- Where it sits: inside an instrument's housing, round a plastic boss with three tube ports that rises through the top panel. Spilt liquid must not run down beside the boss to the electronics.
- Boss: 17 x 42, with fully rounded ends.
- Below: a flat steel plate, 52 x 52, centred on the boss, with screw heads 5.5 across at (±22, ±22).
- Above: the housing's flat ledge, 4 mm over the plate. Its opening is 1 mm larger than the boss all round.
- The boss may stand up to 0.5 mm off the opening's centre.
- The closing force comes from housing screws in plastic, so keep it low.
- Dilute acids and alkalis, 5 to 40 °C.
- 1,500 a year.

The boss can wander in its opening, so I seal between the two flat faces instead of in the gap. A frame of soft closed-cell EPDM foam does this and needs little force. Open cells would let the liquid soak through, and EPDM withstands dilute acids and alkalis.

Free thickness is 6 mm in a 4 mm space, a squeeze of one third. That takes up uneven faces without straining screws in plastic.

The band is 6 mm wide. The ledge starts 1 mm away from the boss, so 5 mm of foam bears on it, and still 4.5 mm when the boss is off centre. The inner edge is 17 x 42 mm with 8 mm corners and locates on the boss itself, which saves glue. Outside it measures 29 x 54 mm: clear of the screw heads, and 1 mm past the plate at each end, where 4 mm still lies between plate and ledge.

It is cut from sheet on a steel-rule die.

The model, in CadQuery:

```python
"""Port gasket."""

import cadquery as cq

boss_size = (17, 42)
port_gasket_t, port_gasket_w = 6, 6


def rounded_rectangle(size, r):
    return cq.Sketch().rect(*size).vertices().fillet(r).reset()


port_gasket_edges = ((boss_size[0] + 2 * port_gasket_w, boss_size[1] + 2 * port_gasket_w), 12), (boss_size, 8)

outside, inside = port_gasket_edges
# drawn free; fitted, it is squeezed by a third
gasket = (
    cq.Workplane("XY")
    .placeSketch(rounded_rectangle(*outside))
    .extrude(port_gasket_t)
    .cut(cq.Workplane("XY").placeSketch(rounded_rectangle(*inside)).extrude(port_gasket_t))
)

result = gasket
```
